Needed 200 times a year, this block holds a bronze contact leaf under a 4.76 mm brass plate in a camera's shutter and keeps it electrically apart from the plate. The leaf is 3.2 mm wide and 0.3 mm thick, stands on edge with its middle 8.1 mm below the plate, and has a 2 mm hole 21.9 mm from the point where a drum's tooth presses it back by 0.3 mm, with less than 1 N; its last 14 mm before that point must be free to bend, and the space on the side away from the drum is open. A wire is soldered to the leaf's tail, which must stick out behind the block.

The block must insulate, hold the leaf at one height and take a small thread. Acetal does all three and mills cleanly, and 200 a year would never pay for a mould.

It is 6 × 10 mm in plan and 10.6 mm high. The top sits against the plate, so the height sets the leaf's level without packing. The block starts 14.4 mm from the contact point, where the leaf's free length begins, and ends 24.4 mm from it, which leaves the tail clear for solder.

One M2 countersunk screw goes up through the full height into the plate. A second M2 screw, in a thread across the block, clamps the leaf through its hole. The two axes are 4.5 mm apart along the block, so the screws miss each other. The leaf lies on a flat side face that keeps it square to the tooth.

CAD program (FreeCAD, mm):

```python
"""Safety block, drawn upside down: the face at z = -4.9 sits against the plate.

The leaf lies on the face at x = 0.3, and the tooth presses it at y = 1.4.
"""

import FreeCAD as App
import Part
from FreeCAD import Vector

CLEARANCE = {2: 2.4, 2.5: 2.9, 3: 3.4, 4: 4.5}  # ISO 273
FLAT_HEAD = {2: (3.8, 1.2), 2.5: (4.7, 1.5), 3: (5.5, 1.65)}  # ISO 2009: diameter, height

CONTACT_T, CONTACT_H, SAFETY_DROP = 0.3, 5.7, 4.9
BLOCK_SCREW, LEAF_SCREW = Vector(3.3, -16, CONTACT_H), Vector(0, -20.5, 3.2)

foot = -SAFETY_DROP
height = CONTACT_H - foot

block = Part.makeBox(6.3 - CONTACT_T, 10, height, Vector(CONTACT_T, -23, foot))

# Seat and clearance hole of an ISO 2009 screw.
seat_radius = (2 + 2 * FLAT_HEAD[2][1]) / 2
down = Vector(0, 0, -1)
seat = Part.makeCone(seat_radius, 0, seat_radius, BLOCK_SCREW, down)
block_hole = Part.makeCylinder(CLEARANCE[2] / 2, height, BLOCK_SCREW, down)

leaf_hole = Part.makeCylinder(2 / 2, 6.3, LEAF_SCREW, Vector(1, 0, 0))

result = block.cut(seat.fuse(block_hole)).cut(leaf_hole).removeSplitter()
Part.show(result)
```
